Each end of a robot's hollow lower arm has a round mouth, through which the cable harness leaves. Two identical pieces close each mouth after the harness is in place. Design that piece; 6,000 a year are needed.

- Mouth: 186 mm open, with a machined rim out to 226 mm and six M6 holes on a 206 mm circle, equally spaced. Three belong to each piece.
- The harness leaves on the mouth's axis, in a split grip with a 50 mm sleeve and a 108 × 60 mm flange. One M6 screw, 44 mm from the axis, holds the grip to each piece.
- The moving harness pulls with up to 100 N.
- Keep out dust and chips.

Because the harness is already in place, each piece is half a disc, and the two close round it. The joint edge is cut back 0.2 mm, so the halves never jam against each other before their holes line up. That leaves a slit 0.4 mm wide between them, open to the arm for 63 mm on each side of the grip's flange. Left bare, it would let in dust and the finest chips. I therefore have each slit sealed once all the screws are tight, with a bead of neutral-cure silicone about 5 mm wide, which doesn't attack the rim's bare iron. It runs from the flange to the disc's edge and on down over it to the rim, as the slit is open at that end too. Whoever opens the mouth later cuts the bead, and lays a new one after closing it.

The disc is 224 mm across, just inside the rim. A 52 mm opening clears the grip's sleeve. The grip's flange bridges the joint, so its two screws also tie the halves together there.

I choose 6.35 mm S235, laser-cut, tapped and painted. Thinner sheet would close the mouth, but the grip's M6 thread needs about one diameter of steel, as nobody can hold a nut inside. One drawing serves both halves and both mouths.

CAD program (build123d, mm):

```python
"""Hub cover."""

import math
from typing import NamedTuple
from build123d import *

THICK = 6.35
PITCH = {3: 0.5, 4: 0.7, 5: 0.8, 6: 1, 8: 1.25, 10: 1.5, 12: 1.75, 20: 2.5}
TAP_DRILL = {3: 2.5, 4: 3.3, 5: 4.2, 6: 5, 8: 6.8, 10: 8.5, 12: 10.2, 20: 17.5}
CLEAR = {3: 3.4, 4: 4.5, 5: 5.5, 6: 6.6, 8: 9, 10: 11, 12: 13.5, 20: 22}


def polar(r, degrees):
    return r * math.cos(math.radians(degrees)), r * math.sin(math.radians(degrees))


def ring(circle, count, start=0):
    return [polar(circle / 2, start + 360 * k / count) for k in range(count)]


def both(v):
    return -v, v


class Holes(NamedTuple):
    """Like holes in one face. kind: plain, tapped or reamed; sunk: a counterbore's diameter and depth; fine: a pitch that isn't coarse; jig: of full size right down to a twist drill's cone."""

    face: Plane
    spots: list
    d: float
    depth: float
    kind: str = "plain"
    blind: bool = False
    sunk: tuple = None
    fine: float = 0
    jig: bool = False

    @property
    def pitch(self):
        return self.fine or PITCH.get(self.d, 0.5)

    @property
    def drilled(self):
        """Depth of the drill's full diameter."""
        spare = {"tapped": 2 * self.pitch, "reamed": 0 if self.jig else 2, "plain": 0}[self.kind]
        return self.depth + spare * self.blind

    @property
    def pilot(self):
        return {"tapped": self.d - self.fine if self.fine else TAP_DRILL.get(self.d), "reamed": self.d - 0.2, "plain": self.d}[self.kind]


def tapped(face, spots, size, depth, blind=True, fine=0):
    return Holes(face, spots, size, depth, "tapped", blind, fine=fine)


def outline(points, plane=Plane.XY, radius=0):
    """A sketch of one polygon, with rounded corners."""
    turning = sum(a[0] * b[1] - a[1] * b[0] for a, b in zip(points, [*points[1:], points[0]]))
    with BuildSketch(plane) as shape:
        Polygon(*(points if turning > 0 else points[::-1]), align=None)
        if radius:
            fillet(shape.vertices(), radius)
    return shape.sketch


def oblong(x0, x1, y0, y1, plane=Plane.XY, radius=0):
    return outline([(x0, y0), (x1, y0), (x1, y1), (x0, y1)], plane, radius)


def discs(d, spots=((0, 0),), plane=Plane.XY):
    with BuildSketch(plane) as shape:
        with Locations(*spots):
            Circle(d / 2)
    return shape.sketch


def spun(profile, plane=Plane.XY):
    """A solid of (radius, z) points about the plane's normal."""
    with BuildPart() as solid:
        revolve(outline(profile, Plane.XZ), Axis.Z)
    return plane.location * solid.part


def drill(*patterns):
    for holes in patterns:
        mouth = [(holes.sunk[0] / 2, 0), (holes.sunk[0] / 2, -holes.sunk[1]), (holes.d / 2, -holes.sunk[1])] if holes.sunk else [(holes.d / 2, 0)]
        point = holes.pilot / 2 * math.tan(math.radians(31 if holes.jig else 20))
        foot = [(holes.pilot / 2, -holes.depth), (holes.pilot / 2, -holes.drilled), (0, -holes.drilled - point)] if holes.blind else [(0, -holes.depth)]
        hole = spun([(0, 0), *mouth, (holes.d / 2, -holes.depth), *dict.fromkeys(foot)])
        with Locations(*(holes.face.location * Pos(spot) for spot in holes.spots)):
            add(hole, mode=Mode.SUBTRACT)


def flat_piece(sketch, thickness, *patterns):
    with BuildPart() as piece:
        extrude(sketch, thickness)
        drill(*patterns)
    return piece.part


GRIP_SPOTS = [(0, -44), (0, 44)]
GRIP_HOLE = 52
MOUTH_RIM = 113
HUB_COVER_SPOTS = ring(206, 6, 30)
GRIP_TAPS = tapped(Plane.XY.offset(THICK), GRIP_SPOTS, 6, THICK, False)
HUB_COVER_TAP = GRIP_TAPS._replace(spots=GRIP_SPOTS[1:])


def hub_cover_outline():  # one of two halves, which close round the laid harness; the slit between them is then sealed with silicone
    return discs(2 * MOUTH_RIM - 2) - discs(CLEAR[6], HUB_COVER_SPOTS) - discs(GRIP_HOLE) - oblong(*both(MOUTH_RIM), -MOUTH_RIM, 0.2)


result = flat_piece(hub_cover_outline(), THICK, HUB_COVER_TAP)
```
